This hub takes drive from a motor's plain 19 k6 shaft, 30 to 55 mm long, into a strain wave gear. It turns at 3,000 rpm with 3.4 N m. From its front face, towards the motor:

- Coupling ring against a face at 5 mm, 48 mm across. Its two dogs, opposite each other, are 5.97 mm wide, 2.2 mm high and between 18.5 and 24 mm radius.
- Cam, bore 30 mm, 8 to 24.5 mm, floating 0.2 mm every way.
- Retainer, bore 25.03 mm, from 24.6 mm; then a 25 mm bearing from 31 to 43 mm, held by a DIN 471 ring.
- Lip seal for 25 mm, 48.5 to 55.5 mm. It runs hot.
- Clamping collar, bore 23 mm, 61.5 to 75.5 mm. A 3 mm pin at its middle keeps it from turning.
- Motor flange at 82.5 mm; its spigot reaches 77.5 mm.

All these parts must slide on from the motor's end. Yearly quantity 400.

Parts slide on from one end, so the hub steps down from a 48 mm flange to 22.98 mm under the collar. It is turned from 42CrMo4. Once the track is hardened, motor bore, bearing seat and seal track are ground in one chucking, so that they run true together.

The shoulder for the cam is 29.6 mm, which gives the float. Two notches 6 mm wide through the flange take the dogs. The bearing seat is ground to 25.01 mm. The seal's track is 24.96 mm, so the bearing passes over it, and is induction hardened to 52 HRC against the hot lip. It is plunge-ground, as the fine spiral that turning leaves would pump grease past the lip.

The collar closes the end through a slit 1.5 mm wide and 19 mm long, which starts just behind the seal and leaks nothing past it. A 3.3 mm hole in the slit takes the pin.

The bore is 19.03 mm and 49.5 mm deep, so a 55 mm shaft stops 1.5 mm short. A 30 mm shaft still reaches 23 mm in, past the slit. Deeper down the bore opens to 19.6 mm, clear of the shaft.

The part in build123d (millimetres):

```python
"""Input hub. Its Z runs from its front face towards the motor.

Stations (..._AT) are measured from the gearhead's mounting face, 91 in front of the hub's; HUB_AT is taken off them.
"""

import math
from build123d import *

JOURNAL_GRIP = 0.01  # ground to k5
SLIP = 0.02  # of the collar on the hub
DOWEL_PLAY = 0.3  # of the collar's pin in its hole; the pin only keeps the collar from turning
END_FLOAT = 0.1  # along the axis, of the cam and of the input bearing
EDGE = 0.4
IN_BEARING_ID = 25
IN_BEARING_W = 12
WAVE_BEARING_W = 13
SEAL_W = 7
IN_SEAL_ID = IN_BEARING_ID
SHAFT_RINGS = {25: (1.2, 23.9, 1.3, 3, 4.4)}  # DIN 471
ADAPTER_AT = 138
IN_BEARING_AT = 122
IN_SEAL_AT = 139.5
IN_BEARING_END = IN_BEARING_AT + IN_BEARING_W
NECK_END = IN_SEAL_AT + SEAL_W
ADAPTER_L = 35.5
MOTOR_SHAFT_D, MOTOR_SHAFT_L = 19, 55  # the motor's shaft, 19 k6; shorter ones fit down to 30
CENTRE_D, CENTRE_MOUTH, CENTRE_DEPTH = 3, 6, 6
CENTRE_CONE = 0.5 / math.tan(math.radians(30))  # depth of a centre hole's cone for each mm across
CUP_AT = 72
CUP_L = 44
WAVE_INSET = 0.5  # of the cam's own bearing inside the rim of the gear's flexible cup
WAVE_AT = CUP_AT + CUP_L - WAVE_INSET - WAVE_BEARING_W
CAM_LIP_T = 3.5
CAM_AT, CAM_W = WAVE_AT - CAM_LIP_T, WAVE_BEARING_W + CAM_LIP_T
CAM_BORE, CAM_FLOAT = 30, 0.2  # it floats so far off the hub's axis, every way
RETAINER_AT = CAM_AT + CAM_W + END_FLOAT
OLDHAM_D = 48
OLDHAM_T = 3
OLDHAM_AT = CAM_AT - OLDHAM_T
SLOT_W = 6
NOTCH_R = 2.5
HUB_FLANGE_T, HUB_FLANGE_R, HUB_END = 5, 0.8, 166.5
HUB_AT = OLDHAM_AT - HUB_FLANGE_T
HUB_L = HUB_END - HUB_AT
HUB_SHOULDER_D, HUB_SEAT = CAM_BORE - 2 * CAM_FLOAT, RETAINER_AT - HUB_AT
HUB_RELIEF_W = 1.1  # for the grinding wheel
HUB_RELIEF = (IN_BEARING_ID - 0.4, HUB_SEAT, HUB_SEAT + HUB_RELIEF_W)
TRACK_D, TRACK_END = IN_SEAL_ID - 0.04, NECK_END - 0.5 - HUB_AT  # the seal's track; the bearing slides over it on to its seat
HUB_RAMP, HUB_GUIDE_D = 1.5, 24.2  # lead-in for the seal's lip
HUB_BORE = MOTOR_SHAFT_D + 0.03  # F7
HUB_BORE_DEPTH = MOTOR_SHAFT_L + 1.5 - (ADAPTER_AT + ADAPTER_L - HUB_END)
COLLET_D = 23
SLIT_W, SLIT_L = 1.5, 19
RECESS_D, RECESS_RAMP = 19.6, 1  # beyond the slit the bore stands clear of the motor's shaft
COLLAR_D, COLLAR_W = 48, 14
COLLAR_PIN_D = 3
DOWN = (Align.CENTER, Align.CENTER, Align.MAX)


def half_section(*corners):
    """The section of a turned piece, from corners given as (diameter, z)."""
    with BuildSketch(Plane.XZ) as section:
        Polygon(*[(d / 2, z) for d, z in corners], align=None)
    return section.sketch


def rims(piece, *places):
    """The round edges about the axis at the places given as (diameter, z)."""
    rounds = [e for e in piece.edges().filter_by(GeomType.CIRCLE) if math.hypot(e.arc_center.X, e.arc_center.Y) < 1e-6]
    return [e for e in rounds for d, z in places if abs(2 * e.radius - d) < 1e-4 and abs(e.arc_center.Z - z) < 1e-4]


def ring_groove(sizes, ring_at):
    """Diameter, start and end of the groove for a retaining ring whose front face is at ring_at; it bears on the rear flank."""
    thickness, d, width = sizes[:3]
    return d, ring_at + thickness - width, ring_at + thickness


HUB_GROOVE = ring_groove(SHAFT_RINGS[IN_BEARING_ID], IN_BEARING_END - HUB_AT)


def groove_section(groove, seat):
    d, start, end = groove
    inside = seat + (seat - d) / 2
    return half_section((inside, start), (d, start), (d, end), (inside, end))


def centre_hole(d, mouth, face, way):
    """The 60 degree cone at the mouth of a centre hole."""
    depth = (mouth - d) * CENTRE_CONE
    return half_section((0, face), (mouth, face), (d, face + way * depth), (0, face + way * depth))


seat, collet, collet_at = IN_BEARING_ID + JOURNAL_GRIP, COLLET_D - SLIP, HUB_L - COLLAR_W
seat_end, slit_at, floor = HUB_GROOVE[1], HUB_L - SLIT_L, HUB_L - HUB_BORE_DEPTH
with BuildPart() as hub:
    revolve(half_section((0, 0), (OLDHAM_D, 0), (OLDHAM_D, HUB_FLANGE_T), (HUB_SHOULDER_D, HUB_FLANGE_T), (HUB_SHOULDER_D, HUB_SEAT),
                         (seat, HUB_SEAT), (seat, seat_end), (TRACK_D, seat_end), (TRACK_D, TRACK_END), (HUB_GUIDE_D, TRACK_END + HUB_RAMP),
                         (HUB_GUIDE_D, collet_at), (collet, collet_at), (collet, HUB_L), (HUB_BORE, HUB_L), (HUB_BORE, slit_at),
                         (RECESS_D, slit_at - RECESS_RAMP), (RECESS_D, floor), (0, floor)))
    chamfer(rims(hub, (OLDHAM_D, 0), (OLDHAM_D, HUB_FLANGE_T), (HUB_SHOULDER_D, HUB_SEAT), (collet, HUB_L), (HUB_BORE, HUB_L)), EDGE)
    fillet(rims(hub, (HUB_SHOULDER_D, HUB_FLANGE_T)), HUB_FLANGE_R)
    revolve(groove_section(HUB_RELIEF, seat), mode=Mode.SUBTRACT)
    revolve(groove_section(HUB_GROOVE, seat), mode=Mode.SUBTRACT)
    Hole(CENTRE_D / 2, CENTRE_DEPTH)
    revolve(centre_hole(CENTRE_D, CENTRE_MOUTH, 0, 1), mode=Mode.SUBTRACT)
    # Notches for the Oldham ring's dogs
    with BuildSketch(), PolarLocations(CAM_BORE / 2, 2):
        RectangleRounded(OLDHAM_D / 2, SLOT_W, NOTCH_R, align=(Align.MIN, Align.CENTER))
    extrude(amount=HUB_FLANGE_T + HUB_FLANGE_R, mode=Mode.SUBTRACT)
    # The slit, and in it the hole for the collar's pin
    with Locations((0, 0, HUB_L)):
        Box(COLLAR_D, SLIT_W, SLIT_L, align=DOWN, mode=Mode.SUBTRACT)
    with Locations(Plane((-COLLET_D / 2, 0, HUB_L - COLLAR_W / 2), z_dir=(-1, 0, 0))):
        Hole((COLLAR_PIN_D + DOWEL_PLAY) / 2, COLLET_D / 2)

result = hub.part
```
